We need 600 a year of a part that closes the open rear end of a model aircraft's tail boom, a carbon tube of 20 mm outside and 18 mm bore. This end is among the first things to touch the runway when the pilot lifts the nose too far, with about 20 N on it, and it must neither dig in nor let the tube's edge splinter. It sits 1.2 m behind the balance point, where each gram has to be answered by about 2 g in the nose; it is never removed, and it gets wet.

A rounded end slides over the ground where a cut tube would catch. The dome has an 8 mm radius running in to a 4 mm flat, above a 1 mm straight band at the tube's full 20 mm, so the plug covers the carbon edge all round.

A spigot 8 mm long and 17.9 mm in diameter goes into the bore, with 0.05 mm round it for glue, and a 0.5 mm chamfer starts it. Drag along the ground pulls at the plug with some 10 N, which 450 mm² of glue holds easily.

Weight decides the material. The plug has a volume of about 4.1 cm³: 3 g in beech, 11 g in aluminium, and the difference would cost some 16 g in the nose. Beech is hard enough for scuffs and turns cleanly from dowel, dome first. Black paint keeps the wet out and matches the tube.

CAD program (CadQuery, mm):

```python
"""Boom plug."""

import math

import cadquery as cq

GLUE = 0.1  # play of a glued tube
BOOM_D = 20
BOOM_BORE = 18
PLUG_DOME, PLUG_SPIGOT = 8, 8

spigot, r = (BOOM_BORE - GLUE) / 2, BOOM_D / 2
bulge = PLUG_DOME * math.sqrt(0.5)

plug = (
    cq.Workplane("XZ")
    .moveTo(0, PLUG_DOME + 1)
    .lineTo(0, -PLUG_SPIGOT)
    .lineTo(spigot - 0.5, -PLUG_SPIGOT)
    .lineTo(spigot, 0.5 - PLUG_SPIGOT)
    .lineTo(spigot, 0)
    .lineTo(r, 0)
    .lineTo(r, 1)
    .threePointArc((r - PLUG_DOME + bulge, 1 + bulge), (r - PLUG_DOME, PLUG_DOME + 1))
    .close()
    .revolve(360, (0, 0), (0, 1))
)

result = plug
```
